Brass strip, 0.5 mm thick, is pushed into a stamping die and must ride 2.5 mm above the die face between strokes. Just inside the entry a sprung lifter holds it up. The end of a new strip may arrive lying on the die face, and the lifter must then pick it up instead of stopping it.

Heights are from the die face. The lifter works in a vertical hole in the hardened die plate: 12.00 mm in diameter down to 8 mm deep, then 15 mm down to 18 mm. A spring, 6 mm outside, pushes up on its underside at 11 mm deep, with 24 N when raised and 32 N when pressed down. The hole must also keep the lifter from flying out when there is no strip.

Each stroke presses it flush with the face, up to 180 times a minute, on oiled strip. We build 20 dies a year, with one each.

A strip end that slides along the die face must meet a slope, never a wall. So the top is a cone at 30 degrees to the face, and it starts 0.2 mm below the face when the lifter is up. It rises 2.7 mm, which uses 2.7 / tan 30 = 4.7 mm of radius. On a stem of 11.97 mm that leaves a flat 2.6 mm across to carry the strip. Being round, the lifter needs no key against turning.

The stem has 0.03 mm of play in its hole. Below it a head 14 mm across and 3 mm thick stops against the step at 8 mm deep, which sets the 2.5 mm lift. Pressed flush, the head still has 4.5 mm below it.

The spring force is small; wear from strip and bore decides the material. I turn the lifter from O1, harden it to 56 HRC and grind the stem. The wheel cannot grind a sharp corner between stem and head: a radius of 0.2 mm left there would catch the edge of the bore and hold the head about 0.12 mm off its step, so that the lift would fall short by as much. So the stem has an undercut next to the head, 2 mm wide and 0.2 mm deep, with its root rounded to 0.15 mm. That leaves 5.8 mm of stem to guide the lifter when it is up, and 5.3 mm when it is pressed flush.

The model, in CadQuery:

```python
"""Entry lifter, standing on its head: z = 0 is the underside, 11 mm below the die face when the lifter is up."""

from math import radians, tan
import cadquery as cq

PLAY = 0.03
LIFT = 2.5
LIFTER_GUIDE = 8
LIFTER_HEAD_H = 3
ENTRY_D = 12
ENTRY_HEAD_D = 14
ENTRY_CONE = 30
UNDERCUT_W, UNDERCUT_DEEP = 2, 0.2  # run-out for the wheel, next to the head
ROOT_R = 0.15  # less than the undercut's depth, so that it clears the bore's edge
LIFTER_H = LIFTER_HEAD_H + LIFTER_GUIDE + LIFT
ENTRY_RIM = LIFTER_H - LIFT - 0.2  # the cone starts just under the die's face
ENTRY_TOP_D = ENTRY_D - PLAY - 2 * (LIFTER_H - ENTRY_RIM) / tan(radians(ENTRY_CONE))

result = (
    cq.Workplane("XZ")
    .polyline(
        [
            (0, 0),
            (ENTRY_HEAD_D / 2, 0),
            (ENTRY_HEAD_D / 2, LIFTER_HEAD_H),
            ((ENTRY_D - PLAY) / 2 - UNDERCUT_DEEP, LIFTER_HEAD_H),
            ((ENTRY_D - PLAY) / 2 - UNDERCUT_DEEP, LIFTER_HEAD_H + UNDERCUT_W),
            ((ENTRY_D - PLAY) / 2, LIFTER_HEAD_H + UNDERCUT_W),
            ((ENTRY_D - PLAY) / 2, ENTRY_RIM),
            (ENTRY_TOP_D / 2, LIFTER_H),
            (0, LIFTER_H),
        ]
    )
    .close()
    .revolve(360, (0, 0, 0), (0, 1, 0))
    .edges(cq.selectors.RadiusNthSelector(1))  # the undercut's root; only the flat on top is smaller
    .fillet(ROOT_R)
)
```
